The rotating shell of a drone's direct-drive motor is yours. It joins magnets, shaft and propeller hub, and should also move cooling air through the windings.

Take z = 0 at the shaft's shoulder, with z up. Above it stands a 16 mm press-fit spigot, 11.5 mm long. The propeller hub sits at z = 8.5 and is driven by two M5 screws 14 mm either side of the axis. The magnet ring is 127 mm outside and reaches from z = -31.5 to -4.5. The coils end at z = -2. A fixed deck lies at z = -42.5.

Torque peaks at 25 N m and speed at 3,200 rpm. Rain and fertiliser dust are normal. The rotor must be balanced in two planes once built. We need 800 a year.

Magnets must run true to the shaft, so the magnet seat and the shaft's bore are turned in one chucking from 6061. The skirt is 130 mm outside, a 1.5 mm wall round the ring, with a step that stops the ring at its upper end. It ends 3 mm above the deck, and air enters there.

The roof is the fan. Eight vanes, 6 mm thick, are milled into it, with windows between them from 27 to 50 mm radius. Across the windows the vanes are spokes 6.5 mm high. At 25 N m each carries 63 N at its outer end, under 40 MPa at its root. Four M3 threads in the vanes take a cap that closes the fan from above.

A 44 mm boss rises to the hub and holds its two M5 threads. For balancing, putty goes into a groove under the roof and onto the land inside the skirt's lower edge.

The model, in CadQuery:

```python
"""Motor bell. The shaft's shoulder, z = 0 in the brief, is at z = 75.5 here."""

import math
import cadquery as cq

SIDES = (1, -1)  # left, right


def turned(profile):
    """Revolves a profile of (diameter, z) about z."""
    return cq.Workplane("XZ").polyline([(d / 2, z) for d, z in profile]).close().revolve(360, (0, 0, 0), (0, 1, 0))


def polar(radius, angle):
    return radius * math.cos(math.radians(angle)), radius * math.sin(math.radians(angle))


BELL_D, BELL_BORE, BELL_Z, BELL_ROOF, BELL_BOSS_D, BELL_BOSS_Z = 130, 127, (36, 82), 75.5, 44, (75.5, 84)
STATOR_Z = (45, 70)
SPIGOT_D = 16
HUB_SCREW_X = 14  # two screws through hub and bell carry the torque, either way round
PUTTY_GROOVE = (126, 72.5, 75)  # diameter, from z, to z
FAN_VANES, FAN_VANE_T, FAN_FLOOR, FAN_WINDOW_R, FAN_CORNER = 8, 6, 77.5, (27, 50), 4.2
BELL_CAP_SCREWS = [polar(56, 90 * k) for k in range(4)]


def bell_profile():
    (low, top), (under, boss) = BELL_Z, BELL_BOSS_Z
    outside = [(BELL_D, low), (BELL_D, top - 3), (BELL_D - 6, top), (BELL_BOSS_D, top), (BELL_BOSS_D, boss - 0.5), (BELL_BOSS_D - 1, boss), (SPIGOT_D, boss)]
    return outside + [(SPIGOT_D, under + 0.5), (SPIGOT_D + 1, under), (BELL_BORE - 4, BELL_ROOF), (BELL_BORE - 4, STATOR_Z[1] + 1), (BELL_BORE, STATOR_Z[1] + 1), (BELL_BORE, low + 0.5), (BELL_BORE + 1, low)]


def fan_ways(reach, z0, z1):
    """The rooms between the vanes, out to a radius."""
    ways = (
        cq.Sketch()
        .circle(reach)
        .circle(FAN_WINDOW_R[0], mode="s")
        .parray(reach, 0, 360, FAN_VANES)
        .rect(2 * reach, FAN_VANE_T, mode="s")
        .reset()
        .vertices()
        .fillet(FAN_CORNER)
        .reset()
    )
    return cq.Workplane("XY", origin=(0, 0, z0)).placeSketch(ways).extrude(z1 - z0)


groove_d, groove_low, groove_top = PUTTY_GROOVE
groove = turned([(BELL_BORE - 5, groove_low), (BELL_BORE - 5, groove_top), (groove_d, groove_top), (groove_d, groove_low)])

bell = (
    turned(bell_profile())
    .cut(groove)
    .cut(fan_ways(BELL_D * 0.6, FAN_FLOOR, BELL_Z[1]))
    .cut(fan_ways(FAN_WINDOW_R[1], BELL_ROOF, FAN_FLOOR))
    .copyWorkplane(cq.Workplane("XY", origin=(0, 0, BELL_BOSS_Z[1])))
    .pushPoints([(s * HUB_SCREW_X, 0) for s in SIDES])
    .hole(5)
    .copyWorkplane(cq.Workplane("XY", origin=(0, 0, BELL_Z[1])))
    .pushPoints(BELL_CAP_SCREWS)
    .hole(3)
)

result = bell
```
